- Carries the battery of a golf trolley and roofs the control box below it.
- Datum: axle centre line, trolley's middle.
- Battery in its soft bag: 126 x 164 mm, 2 kg, centred 122 mm ahead. A 25 mm strap ties down at 85 mm each side, 148 mm ahead.
- Axle tube: 63.5 mm, with an M4 thread on top in the middle.
- Rails: 19 mm tubes level with the axle, 281 mm apart inside at the axle, converging at 35 degrees each from 150 mm ahead. M5 bolts at 76.5 mm each side, 255 mm ahead.
- Control box: rim at axle height, 122 x 150 mm, centred 124 mm ahead; four 3.5 mm screws at ±79 and ±62 mm from its centre.
- Leads, with right and left as seen from the front: the battery's goes down through a 20 mm grommet in the deck, 88 mm to the right, 112 mm ahead. The handle's, 4 mm thick, leaves through the left side, 44 mm ahead and 6 mm below the axle's centre.
- Folded frame: rests on two 12 mm rubber buffers with 5 mm necks, 11.5 mm each side, 10 mm behind the axle, seats 37 mm above it. A latch pad hangs down just ahead of them.
- Rain, mud, knocks. 5,000 a year.

Knocks and standing water point to polypropylene, injection moulded with a 3 mm wall. The tray is an open shell: a deck on the rails, a hump over the axle tube, and a trough for the battery.

The trough is 130 x 168 mm, 2 mm clear of the bag all round, and its floor lies 9.5 mm below the deck, which together with the strap keeps the battery from sliding. Ribs 1.5 mm high keep the bag off the wet floor. Four 7 mm drains at the corners end in spouts, which stand outside the control box and drip clear of it.

Notches in the skirt straddle the axle tube and the slanting rails. Raised seats carry the two buffers, and a 27 mm wide window in the hump gives the latch pad room. Cored bosses take the control box's screws from below, so no screw pierces the trough.

The part in CadQuery (millimetres):

```python
"""Tray. The origin is on the ground, 130 below the axle's centre; -Y is ahead, +X is right as seen from the front."""

import math
import cadquery as cq

DRAFT = 1
FINE_DRAFT = 0.6
WHEEL_D = 260
AXLE_Z = WHEEL_D / 2
STRUT_D = 19.05
AXLE_TUBE_D = 63.5
RAIL_X = 150
RAIL_BEND_Y = -150
RAIL_ANGLE = 35
TRAY_WALL, TRAY_Z, TRAY_REAR, WELL_Z = 3, 118, 38.5, 133
DECK_Z, HUMP_Z = AXLE_Z + STRUT_D / 2 + TRAY_WALL, AXLE_Z + AXLE_TUBE_D / 2 + TRAY_WALL
WELL_Y, WELL_W, WELL_L = -122, 130, 168
TRAY_RIB_H, DECK_RIBS, WELL_RIBS = 1.5, (-36, -18, 0, 18, 36), (-45, -15, 15, 45)
WELL_DRAINS, DRAIN_D = [(i * (WELL_W / 2 + 2), WELL_Y + j * (WELL_L / 2 - 6)) for i in (1, -1) for j in (1, -1)], 7
BUFFER_X = 11.5
BUFFER_Y = 10
BUFFER_Z = HUMP_Z + 2.5
BUFFER_D = 12
BUFFER_NECK = 5
TRAY_BOLT_Y = -255
TRAY_BOLT_X = RAIL_X - (RAIL_BEND_Y - TRAY_BOLT_Y) * math.tan(math.radians(RAIL_ANGLE))
LEAD_HOLE = (88, -112)
LEAD_HOLE_D = 20
STRAP_X = 85
STRAP_Y = -148
BOX_Y = -124
BOX_EARS = (158, 124)
BATTERY_Z = WELL_Z + TRAY_RIB_H


def polar(r, angle):
    return r * math.cos(math.radians(angle)), r * math.sin(math.radians(angle))


def outline(points, plane="XY", z=0):
    """A polygon; a third number rounds that corner."""
    corners = []
    for a, p, b in zip([points[-1], *points], points, [*points[1:], points[0]]):
        corner, r = cq.Vector(p[0], p[1]), p[2] if len(p) > 2 else 0
        u = cq.Vector(p[0] - a[0], p[1] - a[1]).normalized()
        v = cq.Vector(b[0] - p[0], b[1] - p[1]).normalized()
        half = u.getAngle(v) / 2
        run = r * math.tan(half)
        middle = corner + (v - u).normalized() * (r / math.cos(half) - r)
        corners.append((r, corner - u * run, middle, corner + v * run))
    last = corners[-1][3]
    path = cq.Workplane(plane).workplane(offset=z).moveTo(last.x, last.y)
    for r, start, middle, end in corners:
        path = path.lineTo(start.x, start.y)
        if r:
            path = path.threePointArc((middle.x, middle.y), (end.x, end.y))
    return path.close()


def both_sides(points):
    return [*points, *[(-p[0], *p[1:]) for p in points[::-1]]]


def oblong(x, y, z, w, l, r):
    corners = [(x + i * w / 2, y + j * l / 2, r) for i, j in ((1, 1), (-1, 1), (-1, -1), (1, -1))]
    return outline(corners, z=z)


def post(x, y, z0, z1, d, draft=0):
    """A boss or hole along Z, d across at z0; draft widens it toward z1."""
    d1 = d + 2 * abs(z1 - z0) * math.tan(math.radians(draft))
    low, high = (d, d1) if z1 > z0 else (d1, d)
    base = cq.Vector(x, y, min(z0, z1))
    if draft:
        return cq.Solid.makeCone(low / 2, high / 2, abs(z1 - z0), base)
    return cq.Solid.makeCylinder(d / 2, abs(z1 - z0), base)


def boss(x, y, z0, z1, d, hole):
    """A cored boss: d and hole at its free end z0, drafted toward its root z1."""
    return post(x, y, z0, z1, d, FINE_DRAFT).cut(post(x, y, z0, z1, hole, -FINE_DRAFT))


def rib(x, y0, y1, z0, z1, t, draft=FINE_DRAFT):
    """A rib along Y from y0 to y1, t thick at its free edge z0 and thicker toward its root z1."""
    length, widening = abs(y1 - y0), 2 * abs(z1 - z0) * math.tan(math.radians(draft))
    return (
        cq.Workplane("XY", origin=(x, (y0 + y1) / 2, z0))
        .rect(t, length)
        .workplane(offset=z1 - z0)
        .rect(t + widening, length + widening)
        .loft(ruled=True)
    )


def notch(at, way, d, depth, length):
    """A round-ended notch for a tube or cable that runs along way, open by depth in Z."""
    plane = cq.Plane(origin=at, xDir=(0, 0, math.copysign(1, depth)), normal=way)
    flare = d / 2 + abs(depth) * 0.04
    return (
        cq.Workplane(plane)
        .moveTo(0, d / 2)
        .threePointArc((-d / 2, 0), (0, -d / 2))
        .lineTo(abs(depth), -flare)
        .lineTo(abs(depth), flare)
        .close()
        .extrude(length / 2, both=True)
    )


def inset(points, by):
    """The polygon with each side moved inward."""
    way = math.copysign(1, sum(a[0] * b[1] - a[1] * b[0] for a, b in zip(points, [*points[1:], points[0]])))
    out = []
    for a, p, b in zip([points[-1], *points], points, [*points[1:], points[0]]):
        u = cq.Vector(p[0] - a[0], p[1] - a[1]).normalized()
        v = cq.Vector(b[0] - p[0], b[1] - p[1]).normalized()
        shift = cq.Vector(-u.y - v.y, u.x + v.x) * (way * by / (1 + u.dot(v)))
        out.append((p[0] + shift.x, p[1] + shift.y, *[max(r - math.copysign(by, way * u.cross(v).z), 0.6) for r in p[2:]]))
    return out


def tapered(points, z0, z1, draft=DRAFT):
    """A prism over the polygon at z0 that narrows toward z1."""
    top = inset(points, abs(z1 - z0) * math.tan(math.radians(draft)))
    return cq.Solid.makeLoft([outline(points, z=z0).val(), outline(top, z=z1).val()], True)


def pyramid(foot, tip):
    """A pyramid over the points of its foot."""
    rings = [foot, *[[a, b, tip] for a, b in zip(foot, [*foot[1:], foot[0]])]]
    faces = [cq.Face.makeFromWires(cq.Wire.makePolygon([cq.Vector(*p) for p in ring], close=True)) for ring in rings]
    return cq.Solid.makeSolid(cq.Shell.makeShell(faces))


X = cq.Vector(1, 0, 0)
BOX_SCREWS = [(i * BOX_EARS[0] / 2, BOX_Y + j * BOX_EARS[1] / 2) for i in (1, -1) for j in (1, -1)]
HANDLE_LEAD_Y = -44


def tray_body(wall):
    """The tray's outside, or with wall its inside: a deck with a hump over the axle and a raised wing at each front corner."""
    plan = inset(both_sides([(120, 50), (114, -228, 8), (61, -303, 8)]), wall)
    side = inset([(TRAY_REAR + 0.5, 100), (TRAY_REAR - 1.5, HUMP_Z, 32), (-16, HUMP_Z, 25), (-92, DECK_Z, 100), (-330, DECK_Z), (-330, 100)], wall)
    body = outline(side, "YZ").extrude(130, both=True)
    for s in (1, -1):
        foot = [(s * x, y, DECK_Z - 0.5 - 1.1 * wall) for x, y in ((126, -96), (70, -214), (48, -316), (145, -240))]
        body = body.union(pyramid(foot, (s * 121, -226, 168 - 1.1 * wall)))
    return body.intersect(cq.Workplane(obj=tapered(plan, TRAY_Z - bool(wall), 175, 1.5)))


def well(wall):
    """The battery's trough, or with wall its underside: steep at front and rear, 45 degrees at the sides."""
    w, l, deep = WELL_W + 2 * wall * math.tan(math.radians(22.5)), WELL_L + 2 * wall, 40
    return cq.Solid.makeLoft([oblong(0, WELL_Y, WELL_Z - wall + z, w + 2 * z, l + z / 20, 6 + wall).val() for z in (0, deep)], True)


room = tray_body(TRAY_WALL).cut(well(TRAY_WALL))
for s in (1, -1):
    room = room.cut(post(s * TRAY_BOLT_X, TRAY_BOLT_Y, DECK_Z - TRAY_WALL, 175, 18, 2))
    room = room.cut(post(s * STRAP_X, STRAP_Y, DECK_Z - 12.5, 175, 8.6, DRAFT))
for x, y in BOX_SCREWS:
    room = room.cut(cq.Workplane(obj=boss(x, y, WELL_Z - TRAY_WALL, 175, 7.4, 2.9)))
for x, y in WELL_DRAINS:  # spouts, which drip clear of the control box
    room = room.cut(post(x, y, WELL_Z - TRAY_WALL - 5, 175, DRAIN_D + 4.4, FINE_DRAFT))
for s in (1, -1):
    room = room.union(post(s * BUFFER_X, BUFFER_Y, BUFFER_Z - TRAY_WALL, HUMP_Z - 10, BUFFER_D - 2, 2))

tray = tray_body(0)
for s in (1, -1):
    tray = tray.union(post(s * BUFFER_X, BUFFER_Y, BUFFER_Z, HUMP_Z - 8, BUFFER_D + 3, 3))
tray = tray.cut(room).cut(well(0))
for x in WELL_RIBS:  # they keep the battery's bag off the wet floor
    tray = tray.union(rib(x, WELL_Y - WELL_L / 2 + 10, WELL_Y + WELL_L / 2 - 10, BATTERY_Z, WELL_Z - 1, 2.4, draft=5))
for x in DECK_RIBS:
    tray = tray.union(rib(x, -288, -218, DECK_Z + TRAY_RIB_H, DECK_Z - 1, 2, draft=5))
for x, y in WELL_DRAINS:
    tray = tray.cut(post(x, y, TRAY_Z, 160, DRAIN_D, FINE_DRAFT))
tray = tray.cut(tapered(both_sides([(13.5, -4.3, 12), (13.5, -45)]), HUMP_Z + 1, 150, 2))  # room for the spine latch's pad when folded
slant = cq.Vector(*polar(1, 90 - RAIL_ANGLE))
for s in (1, -1):
    tray = tray.cut(notch((s * 120, 0, AXLE_Z), X, AXLE_TUBE_D + 0.8, -15, 12))
    way = cq.Vector(s * slant.x, slant.y, 0)
    for run, length in ((70, 64), (-56, 34)):
        at = cq.Vector(s * TRAY_BOLT_X, TRAY_BOLT_Y, AXLE_Z - 0.3) + way * run
        tray = tray.cut(notch(at, way, STRUT_D + 1.4, -15, length))
    tray = tray.cut(post(s * TRAY_BOLT_X, TRAY_BOLT_Y, DECK_Z, 175, 12.5, 2))
    tray = tray.cut(post(s * TRAY_BOLT_X, TRAY_BOLT_Y, AXLE_Z, 175, 5.5))
    tray = tray.cut(post(s * STRAP_X, STRAP_Y, DECK_Z - 12.5, DECK_Z, 3.1, FINE_DRAFT))
    tray = tray.cut(post(s * BUFFER_X, BUFFER_Y, HUMP_Z - 5, BUFFER_Z, BUFFER_NECK))
tray = tray.cut(post(0, 0, HUMP_Z - 5, HUMP_Z + 1, 4.5))
tray = tray.cut(post(*LEAD_HOLE, AXLE_Z, 160, LEAD_HOLE_D))
tray = tray.cut(notch((-118, HANDLE_LEAD_Y, 124), X, 6, -8, 12))

result = tray
```
